Behind each knee of a lifting suit, an air-driven fan pushes thigh and shank apart through pairs of rollers. This rod carries one pair and spans between two struts of the limb.

From the rod's middle, the struts' inner faces are at 83 mm left and right, each with a 5.5 mm screw hole on the rod's axis. The rollers have a bore of 8 mm, an outside of 12 mm and a length of 11 mm, and sit right next to the struts. They must turn freely and not wander inward. The fan's plates bear on them between 73 and 79 mm from the middle, with 208 N on each roller.

At assembly the rod is pushed in sideways, without rollers, through slots 12.4 mm wide in those plates. It is used indoors and wiped with cleaner now and then. We need eight a year.

A 10 mm drawn bar passes the 12.4 mm slots and leaves a shoulder above the 8 mm roller bore. So the shape is simple: 166 mm long, with a journal at each end.

The journals are 7.96 mm in diameter, for 0.04 mm of running play. They are 11.3 mm long, which gives the 11 mm roller 0.3 mm of float between shoulder and strut. That shoulder keeps it from wandering, with no clip.

Each end is tapped M5, 10 mm deep, and a screw through the strut clamps the end face. The thread weakens the journal, so I check there: 208 N at most 10 mm from the strut is 2.1 N m. On 7.96 mm with a 5 mm hole that gives about 50 MPa, which is low for stainless.

I choose 303 because it turns and taps cleanly and stands wiping down. Both ends are alike, so the rod can't be fitted the wrong way round.

The part in build123d (millimetres):

```python
"""Cross rod."""

from functools import cache
from build123d import *

PLAY = 0.04
SECTOR_T = 5
SECTOR_U = 85.5
ROD_D, ROD_END, ROD_HALF, ROLLER_L = 10, 8, SECTOR_U - SECTOR_T / 2, 11


@cache
def make_cross_rod():
    """Carries the rollers between the inner strut and the outer one."""
    journal, shoulder = (ROD_END - PLAY) / 2, ROD_HALF - ROLLER_L - 0.3
    with BuildPart() as rod:
        with BuildSketch(Plane.XZ):
            Polygon((0, 0), (ROD_D / 2, 0), (ROD_D / 2, shoulder), (journal, shoulder), (journal, ROD_HALF - 0.3), (journal - 0.3, ROD_HALF), (0, ROD_HALF), align=None)
        revolve(axis=Axis.Z)
        with Locations((0, 0, ROD_HALF)):
            Hole(5 / 2, 10)
            Hole(4.2 / 2, 13)
        mirror(about=Plane.XY)
    return rod.part


result = make_cross_rod()
```
